For fingernails and small burrs, a pocket knife needs a file that folds into its back edge and opens to 92 degrees; 50,000 are made a year. Take the 2.5 mm pivot pin as datum, x toward the tip and y toward the outside. Plates leave 1.85 mm for the tang. A spring's edge lies at y = -3 up to x = 10, falls to -4.1 at x = 22 and -7 at x = 38, and may be lifted 0.7 mm at the tang; its stop meets the open tool's outer side at y = 5.3. An awl lies in front, and its nail nick, at (31, 1.2) on the side facing the file, must stay reachable. A lobe of the handle 47 mm out shields the tip, and a nail opens the file from the rear.

What shapes this file is the awl in front of it. Its outer edge drops to y = -0.3 between x = 26 and 34, which leaves the awl's nick free above it. The tip ends at x = 44, short of the shielding lobe.

It is blanked from 420 stainless, hardened to 55 HRC and ground to 1.8 mm. A formed wheel then grinds 25 teeth into the front face at 0.85 mm pitch, 0.31 mm deep and slanted 12 degrees. Their upright faces look toward the tip, so the file cuts on the push stroke.

The square-ledged nick is 0.75 mm deep in the plain rear face. Behind the teeth, 0.74 mm of steel remains there.

The tang's flat rests on the spring at 3 mm. Its heel leans 7 degrees, so at 92 degrees the spring still presses the file onto its stop.

The part in CadQuery (millimetres):

```python
"""File."""

from math import radians, tan
import cadquery as cq

TOOL_T = 1.8
HOLE_D = 2.6
NICK_D, NICK_W, NICK_DEPTH, DOVETAIL = 25, 3, 0.75, 60
FILE_NICK = (31, -1.4, -1)
BACK_TANG, BACK_SPINE, BACK_HEEL_R, BACK_KICK = 3, 5.3, 1.7, 9.5
HEEL_LEAN = tan(radians(7))
BACK_HEEL = [(BACK_KICK, -BACK_TANG, 1), (-BACK_TANG * (1 + HEEL_LEAN), -BACK_TANG, BACK_HEEL_R),
             (BACK_SPINE * HEEL_LEAN - BACK_TANG, BACK_SPINE, 1.3)]
FILE = BACK_HEEL + [(6, BACK_SPINE, 8), (13, 3, 15), (26, -0.3, 20), (34, -0.3, 6), (38.5, 0.7, 3), (44, -2.9, 0.6), (43.4, -4, 0.5), (41.3, -3.4, 3),
                    (38.5, -4.1, 5), (36, -4, 1.5), (34.5, -4.7, 1.5), (12, -2.7, 3)]
CUTS, CUT_START, CUT_PITCH, CUT_RELIEF, CUT_SLANT = 25, 13, 0.85, 20, 12
CUT_DEPTH, CUT_REACH = CUT_PITCH * tan(radians(CUT_RELIEF)), 10


def outline(corners):
    """A face inside rounded corners."""
    points = [corner[:2] for corner in corners]
    sketch = cq.Sketch().polygon(points + points[:1])
    for x, y, radius in corners:
        sketch.reset().vertices(cq.selectors.NearestToPointSelector((x, y, 0))).fillet(radius)
    return sketch.reset()


def plate(corners, thickness):
    """A pierced blank, centred on z = 0."""
    return (
        cq.Workplane("XY", origin=(0, 0, -thickness / 2))
        .placeSketch(outline(corners))
        .extrude(thickness)
        .faces(">Z").workplane(origin=(0, 0, 0))
        .hole(HOLE_D)
    )


def nick_cutter(x, y, side):
    """The dovetail cutter, with its wide face on the ledge and its arbor along -y."""
    z = side * (TOOL_T / 2 - NICK_DEPTH + NICK_D / 2)
    return cq.Workplane(obj=cq.Solid.makeCone(
        NICK_D / 2, NICK_D / 2 - NICK_W / tan(radians(DOVETAIL)), NICK_W,
        pnt=cq.Vector(x, y, z), dir=cq.Vector(0, -1, 0)))


# The file's teeth, as one sawtooth profile
teeth = [(0, CUT_DEPTH)]
for k in range(CUTS):
    teeth += [(k * CUT_PITCH, -CUT_DEPTH), ((k + 1) * CUT_PITCH, 0)]
teeth.append(((CUTS + 1) * CUT_PITCH, CUT_DEPTH))

cuts = (
    cq.Workplane("XZ", origin=(CUT_START, 0, TOOL_T / 2))
    .transformed(rotate=(0, CUT_SLANT, 0))
    .workplane(offset=-CUT_REACH)
    .polyline(teeth).close()
    .extrude(2 * CUT_REACH)
)

result = plate(FILE, TOOL_T).cut(nick_cutter(*FILE_NICK)).cut(cuts)
```
